This upright carries one shoulder strap of a load-carrying back frame and slides on a post to set the back's height. Heights are from its lower end. The post is 20 mm square and runs in a liner 44 mm deep in the lower end. Its capped tip lies 106 mm up, and moves 30 mm either way with the setting; it must not go above 136 mm. A 5 mm lock pin crosses from side to side at 10 mm, and the liner's two catches engage front and rear at 14 mm. A back plate is held on the front at about 139 and 242 mm. A shoulder fitting enters the top, at 259 mm, by 28 mm. The strap pulls forward with 140 N, 360 mm up. It is used outdoors, and 200 are needed a year.

Drawn 6061-T6 tube suits a part that is straight from end to end: it is sawn to 259 mm, drilled in a jig and anodised. A 25 mm square outside with a 1 mm wall leaves 23 mm inside, so the liner has room round the 20 mm post.

Bending is worst with the back at its highest, when the post's tip is only 76 mm up. There 140 N × 0.284 m = 40 N m, and over 628 mm³ that is 63 MPa against a yield of about 240.

The lock pin gets 5.1 mm holes in both side walls, and the catches the same front and rear. The lower plate hole is 6 mm, for a rivet nut. Once set, the nut bulges behind the wall to about 9 mm across. With its centre at 140.5 mm, the bulge reaches down to 136, where it also stops the post. A hole at 139 mm, which allows only for the nut's 6 mm body, stops the tip at about 134.5 mm: the lowest setting falls 1.5 mm short, and its lock pin won't go in. The pin has only 0.1 mm of play, so a nut is first set in an offcut and measured, and the hole in the jig is shifted by half of what its bulge differs from 9 mm. The back plate's designer is asked to move the plate's lower hole up 1.5 mm to match. The upper hole is 4.5 mm, because that screw goes on into the shoulder fitting.

The part in FreeCAD (millimetres):

```python
"""Back rail."""

import FreeCAD as App
import Part
from FreeCAD import Vector

BACK_SET = (-30, 30)
M4_CLEAR = 4.5
LOCK_HOLE = 5.1
RIVET_NUT_HOLE = 6
RIVET_NUT_BULGE = 9  # across the set nut, behind the wall
RAIL = (25, 25, 5.5, 1)  # w, h, r, wall
LINER_L = 44
SHOE_L = 30
SHOE_CAP = 2
CATCH_AT = 14
RAIL_FOOT_Z = 1126
RAIL_TOP_Z = 1385
BACK_LOCK_Z = 1136
POST_TOP_Z = RAIL_FOOT_Z + LINER_L + BACK_SET[1] + SHOE_L
PLATE_SCREWS_Z = (POST_TOP_Z + SHOE_CAP - BACK_SET[0] + RIVET_NUT_BULGE / 2, 1368)  # the lower rivet nut is also the back's lower stop
OUT = Vector(0, -1, 0)
IN = Vector(0, 1, 0)
FORE = Vector(1, 0, 0)
AFT = Vector(-1, 0, 0)


def rounded(section, length, grow=0.0):
    """A tube's outside, grown or shrunk all round."""
    w, h, r, wall = section
    w, h = w + 2 * grow, h + 2 * grow
    bar = Part.makeBox(w, h, length, Vector(-w / 2, -h / 2, 0))
    return bar.makeFillet(r + grow, [e for e in bar.Edges if e.BoundBox.ZLength > length / 2])


def make_tube(section, length, holes):
    """A drawn tube on z = 0. holes: (height, diameter, the wall that each goes through)."""
    w, h, r, wall = section
    tube = rounded(section, length).cut(rounded(section, length, -wall))
    for z, d, *walls in holes:
        for direction in walls:
            tube = tube.cut(Part.makeCylinder(d / 2, w, Vector(0, 0, z), direction))
    return tube


low, high = (z - RAIL_FOOT_Z for z in PLATE_SCREWS_Z)
holes = [(BACK_LOCK_Z - RAIL_FOOT_Z, LOCK_HOLE, OUT, IN), (CATCH_AT, LOCK_HOLE, FORE, AFT), (low, RIVET_NUT_HOLE, FORE), (high, M4_CLEAR, FORE)]

result = make_tube(RAIL, RAIL_TOP_Z - RAIL_FOOT_Z, holes)
Part.show(result)
```
